Nine 12 mm balls on a 60 mm pitch circle have to be kept evenly apart. They are already between the rings when the spacer is fitted, so it comes as two identical pieces, one from each side, joined round the balls. Design that piece.

The space is tight. The inner ring is 52 mm in diameter, the outer ring's bore is 67.6 mm, and a fixed seal stands 8 mm from the plane of the balls on each side. Nothing may touch these.

The spacer travels round at 0.4 of shaft speed, 600 r/min, in grease at up to 100 °C. It carries no shaft load, only the push of balls that run ahead or lag. With two in each bearing, the yearly number is 200,000, and cost matters.

At 200,000 a year, with only light pushes from the balls, 1 mm DC01 strip is enough. It is blanked as a ring, pressed into nine pockets, then trimmed and pierced, so the holes stay true after forming.

Each pocket is half a ball seat of 6.15 mm radius, 0.15 mm clear of the ball. Its back stands 7.15 mm from the middle plane, 0.85 mm short of the seal. The ring is 6.4 mm wide, from 53.6 to 66.4 mm in diameter, which leaves 0.8 mm to the inner ring and 0.6 mm to the outer.

Flats between the pockets meet those of the other half. Each has a 1.7 mm hole for a 1.6 mm rivet. The flat reaches 1.8 mm from the hole's centre toward either pocket, so a 2.8 mm rivet head sits clear of the bends.

The model, in build123d:

```python
"""Cage half."""

import math
from build123d import *

BALL_D, BALLS, PITCH_D = 12, 9, 60
CAGE_T, CAGE_W, CAGE_BEND = 1, 6.4, 2
CAGE_POCKET_R = BALL_D / 2 + 0.15
RIVET_HOLE = 1.7
UP = (Align.CENTER, Align.CENTER, Align.MIN)
BALL_PLACES = PolarLocations(PITCH_D / 2, BALLS)
RIVET_PLACES = PolarLocations(PITCH_D / 2, BALLS, start_angle=180 / BALLS)


def polar(radius, degrees):
    return radius * math.cos(math.radians(degrees)), radius * math.sin(math.radians(degrees))


def cage_dome(lift):
    """What lies under one pocket of the cage, in the surface that is lift above its underside."""
    dome_r, bend_r = CAGE_POCKET_R + lift, CAGE_BEND + CAGE_T - lift
    rise = math.degrees(math.asin((lift + bend_r) / (dome_r + bend_r)))
    foot, flank = polar(dome_r + bend_r, rise)[0], polar(dome_r, rise)
    with BuildPart() as dome:
        with BuildSketch(Plane.XZ):
            with BuildLine():
                Polyline((0, dome_r), (0, lift), (foot, lift))
                RadiusArc((foot, lift), flank, bend_r)
                RadiusArc(flank, (0, dome_r), -dome_r)
            make_face()
        revolve(axis=Axis.Z)
    return dome.part


with BuildPart() as cage:
    Cylinder(PITCH_D, CAGE_T, align=UP)
    with BALL_PLACES:
        add(cage_dome(CAGE_T))
        add(cage_dome(0), mode=Mode.SUBTRACT)
    with BuildSketch():
        Circle((PITCH_D + CAGE_W) / 2)
        Circle((PITCH_D - CAGE_W) / 2, mode=Mode.SUBTRACT)
        with RIVET_PLACES:
            Circle(RIVET_HOLE / 2, mode=Mode.SUBTRACT)
    extrude(amount=BALL_D, mode=Mode.INTERSECT)

result = cage.part
```
